Each rib of a bending silicone finger needs a hard core that keeps two pull cords at their distance from a steel spine. The datum is the rib's centre, with x across the finger and y along its 60 mm depth; the rib is 26.4 mm wide.

The cords run through polished eyelets, 3 mm across and 4 mm long, at x ±6.5, y 0. When the finger bends 15° between ribs, a cord under 400 N presses sideways on its eyelet with 105 N, which must reach the spine. That spine is two packs of thin strips, 0.45 mm thick, in the plane x 0, from y 5.5 to 25.5 and the same on the other side. The middle strip of each has a tooth 2 mm high that reaches in to y 3 and sets the rib's height. Silicone is cured round it at 120 °C. A year takes 3,600.

At 3,600 a year a small mould pays, and PA6 stands the 120 °C cure. The insert is 4 mm thick, as long as its eyelets, which are pressed into 2.92 mm holes with about 1.7 mm of wall round them. Under an eyelet the plastic sees 105 / (3 × 4) = 9 MPa.

From the eyelets the outline tapers to a fork at each end, 19.4 mm across and 52 mm long in all. The forks reach y ±26, just past the strips' edges, so the side load is spread over the spine's whole width.

Each slit is 1.5 mm wide and open at its end, so the packs slide in from the side. About 0.5 mm of silicone beds them on each face. At the slit's inner end a notch, 0.6 mm wide and 2.2 mm high, takes the strip's tooth.

The mould parts at half the thickness, and a blade from each side forms slit and notch together.

CAD program (OpenSCAD, mm):

```openscad
// Rib insert.

$fn = 96;

INSIDE_R = 1;
CORD_X = 6.5;
EYELET_L = 4;
EYELET_HOLE = 2.92;
SPINE_W = 20;
SPINE_Y = 15.5;
SPINE_PLAY = 0.2;
// a tooth on each pack's middle strip stands in a notch of each rib insert, and sets its place
TOOTH_W = 2;
TOOTH_L = 2.5;
TOOTH_NOTCH = 0.6;
RIB_INSERT_R = 3.2;    // round each eyelet
RIB_FORK = [26, 2.5];  // reach and end radius of the forks, which span the strips' whole width
RIB_SLIT = 1.5;        // silicone beds the strips in the slits
CORD_XS = [-CORD_X, CORD_X];  // closing, opening
TURNS = [180, 0];  // slit and notch at one end are those at the other, turned half round
eps = 0.01;

module rib_outline() {
    reach = RIB_FORK[0];
    end = RIB_FORK[1];
    hull() {
        for (x = CORD_XS) translate([x, 0]) circle(RIB_INSERT_R);
        for (y = [end - reach, reach - end]) translate([0, y]) circle(end);
    }
}

module rib_slit() {
    translate([-RIB_SLIT / 2, SPINE_Y - SPINE_W / 2 - INSIDE_R, -EYELET_L / 2 - eps])
        cube([RIB_SLIT, SPINE_W + RIB_FORK[0], EYELET_L + 2 * eps]);
}

module rib_notch() {
    depth = TOOTH_L - INSIDE_R + SPINE_PLAY;
    height = TOOTH_W + SPINE_PLAY;
    translate([-TOOTH_NOTCH / 2, SPINE_Y - SPINE_W / 2 - INSIDE_R - depth, -height / 2])
        cube([TOOTH_NOTCH, depth + eps, height]);
}

module rib_block() {
    difference() {
        linear_extrude(EYELET_L, center = true) rib_outline();
        for (a = TURNS) rotate(a) rib_slit();
    }
}

difference() {
    rib_block();
    for (a = TURNS) rotate(a) rib_notch();
    for (x = CORD_XS)
        translate([x, 0, 0])
            cylinder(h = EYELET_L + 2 * eps, d = EYELET_HOLE, center = true);
}
```
